- Hangs a tilting camera under the nose of a washing drone.
- Datum: the tilt axis at the middle of the camera's width; x forward, y left, z up.
- Frame floor above: underside at z = 59.5, M4 threads at x = 17, y = ±36.
- Camera: 96 wide, 36 deep, 26 high, 70 g. Its body reaches from 16 mm behind the axis to 20 mm ahead, and the lens rims stand 3 mm further out. It turns from 25° up to 90° down.
- Right-hand pivot: shoulder screw, 5 mm across and 2.5 long, into a 10 mm boss on the camera's side that ends at y = -52.8.
- Left-hand drive: a servo with its output on the axis, 0.4 N m at most. Its body is 12 x 23 mm, centred 5.5 mm above the axis, with M2 screws 14.5 mm above and below the body's centre.
- The nose cover's rim is at x = 63, z = 57 and must not block the camera's line of sight.
- The front arm runs straight ahead at y = 0, with its axis at z = 82. Its fold sleeve is 56 mm across, from x = 71 to 123. Its motor pod reaches down to z = 43 from x = 521 to 607, and carries a motor 104 mm across.
- Spray and vibration; 200 a year.

The loads are tiny, so the yoke is one strip of 2 mm 5052-H32, a sheet that bends without cracking. It is laser-cut, bent into a U and powder-coated. No tooling is needed for 200 a year.

The cheeks stand 106 mm apart inside, which leaves 5 mm on each side of the camera's body; on the right its pivot boss fills all but 0.2 mm of that. They hold the axis 57.5 mm under the web, far more than the turning camera needs. From there the line to the cover's rim rises at about 42 degrees, so the line of sight of a camera looking 25 degrees up passes under it. The front arm is the harder neighbour: from about 4 degrees up, a camera under the arm's middle would look straight at its motor pod, tube or fold sleeve. So the yoke holds the camera 64 mm to the right of the arm's middle. The motor reaches 52 mm from there, and the line of sight passes it by 12 mm. The arm still stands in the left of the picture, and the turning blades cross it. The web's holes lie 36 mm on each side of the camera's middle, so the floor's designer is asked to put the two M4 threads 28 and 100 mm to the right of the arm's middle, where the nearer nut clears the arm's 40 mm root by 4 mm. The leads of camera and servo, which come down on the left, grow by 64 mm. The cheeks step back from the bolts to the axis.

The right cheek has a 5.2 mm pivot hole. The left one has a 12.6 x 23.6 mm window for the servo's body, with two M2 threads in the sheet. The pivot is drilled after bending, so that it lines up with the servo.

CAD program (CadQuery, mm):

```python
"""Camera yoke. The origin is the aircraft's, not the brief's datum: the tilt axis runs along y at x = 392, z = 474, and the camera's middle is at y = -64."""

import cadquery as cq

CLEAR = {2: 2.4, 3: 3.4, 4: 4.5, 5: 5.5, 6: 6.6}  # clearance holes, ISO 273
ARM_Z = 556
BOX = 40
RAIL_BOTTOM = ARM_Z - BOX / 2
PLATE_T = 2.5
CAMERA_AT = (392, -64, 474)  # to the right of the front arm, so that it looks past the motor
YOKE_T, YOKE_Y, YOKE_FROM, YOKE_TO, YOKE_BOLT_Y, YOKE_PIVOT = 2, 53, 397, 421, 36, 5.2
SERVO, SERVO_OFFSET, SERVO_SCREW = (12, 24, 23), 5.5, 14.5

YOKE_BOLTS = [((YOKE_FROM + YOKE_TO) / 2, y) for y in (-YOKE_BOLT_Y, YOKE_BOLT_Y)]

t, top = YOKE_T, RAIL_BOTTOM - PLATE_T
x, _, z = CAMERA_AT
low, y = z - 15, YOKE_Y + t
cheek = [(YOKE_FROM, top + 1, 0), (YOKE_FROM, top - 12, 3), (x - 13, z + 32, 6), (x - 13, low, 6), (x + 13, low, 6), (YOKE_TO, top - 26, 10), (YOKE_TO, top + 1, 0)]

# The side view; a third number at a corner is its own radius.
side = cq.Workplane("XZ").polyline([p[:2] for p in cheek]).close().extrude(y, both=True)
for px, pz, r in cheek:
    if r:
        side = side.edges(cq.selectors.NearestToPointSelector((px, 0, pz))).fillet(r)

# A sheet bent square at its corners; the inner radius is t.
yoke = (
    cq.Workplane("YZ", origin=(x - 20, 0, 0))
    .polyline([(-y, low), (-y, top), (y, top), (y, low), (YOKE_Y, low), (YOKE_Y, top - t), (-YOKE_Y, top - t), (-YOKE_Y, low)])
    .close()
    .extrude(YOKE_TO - x + 20)
    .edges("|X").edges(">>Z[-2]").fillet(t)
    .edges("|X").edges(">Z").fillet(2 * t)
    .intersect(side)
)

yoke = (
    yoke.copyWorkplane(cq.Workplane("XY", origin=(0, 0, top)))
    .pushPoints(YOKE_BOLTS)
    .hole(CLEAR[4], t)
)
yoke = (
    yoke.copyWorkplane(cq.Workplane("XZ", origin=(0, -y, 0)))
    .pushPoints([(x, z)])
    .hole(YOKE_PIVOT, t)
)

servo = cq.Workplane("XZ", origin=(x, YOKE_Y, z + SERVO_OFFSET))
yoke = yoke.copyWorkplane(servo).rect(SERVO[0] + 0.6, SERVO[2] + 0.6).cutBlind(-t)
yoke = yoke.copyWorkplane(servo).pushPoints([(0, s * SERVO_SCREW) for s in (-1, 1)]).hole(2, t)

result = yoke.translate((0, CAMERA_AT[1], 0))  # drawn about the camera's middle
```
